Design the foot for a small kitchen serving board with a cheese cutter on it. Each board stands on four, so we need 80,000 a year.

The foot fits the board's flat underside at a round blind hole, 6 mm across and 2.5 mm deep, whose centre is 12 mm from both neighbouring edges. Nothing of the foot may show beyond those edges. It has to lift the underside at least 7 mm off the table, so that fingers get under the board.

The user presses on a handle that overhangs the front while the other hand holds the board down. One front foot can then carry about 80 N. The foot must not slide on a wet worktop or mark it, and it gets washed by hand with the board.

The foot has to grip a wet worktop without marking it, so it is rubber. EPDM stands water and washing. It is a light grey grade without carbon black, because black rubber can leave marks. At 80,000 a year a compression-moulding tool is justified.

The body is 8 mm high and tapers from 14 mm at the board to 11 mm at the sole. The taper lets it leave the mould, which parts at the wide shoulder that lies against the board. With the hole 12 mm from the edges, the shoulder stays 5 mm inside them.

The sole's edge is rounded R1.5, which leaves a flat about 8.5 mm across. Under 80 N that is 80 / 57 = 1.4 MPa.

A 5.8 x 2 mm peg locates the foot in its hole. It leaves 0.1 mm all round and 0.5 mm at the bottom for glue, so the shoulder seats on the board and all four feet stand equally high. A 0.5 mm chamfer starts the peg.

CAD program (OpenSCAD, mm):

```openscad
// Foot.

$fn = 96;

FOOT_D = 14;
FOOT_SOLE_D = 11;
FOOT_H = 8;
FOOT_R = 1.5;

// glued into the board
PEG_D = 5.8;
PEG_H = 2;
PEG_CHAMFER = 0.5;

eps = 0.01;

module foot() {
    draft = atan((FOOT_D - FOOT_SOLE_D) / 2 / FOOT_H);
    // centre of the sole fillet, tangent to the sole and the sloping wall
    fillet_x = FOOT_SOLE_D / 2 - FOOT_R * tan((90 - draft) / 2);
    fillet_z = -FOOT_H + FOOT_R;
    steps = 24;

    rotate_extrude()
        polygon(concat(
            [[0, -FOOT_H]],
            [for (i = [0:steps])
                let (a = -90 + i * (90 - draft) / steps)
                [fillet_x + FOOT_R * cos(a), fillet_z + FOOT_R * sin(a)]],
            [[FOOT_D / 2, 0], [0, 0]]
        ));
}

module peg() {
    rotate_extrude()
        polygon([
            [0, -eps],
            [PEG_D / 2, -eps],
            [PEG_D / 2, PEG_H - PEG_CHAMFER],
            [PEG_D / 2 - PEG_CHAMFER, PEG_H],
            [0, PEG_H]
        ]);
}

union() {
    foot();
    peg();
}
```
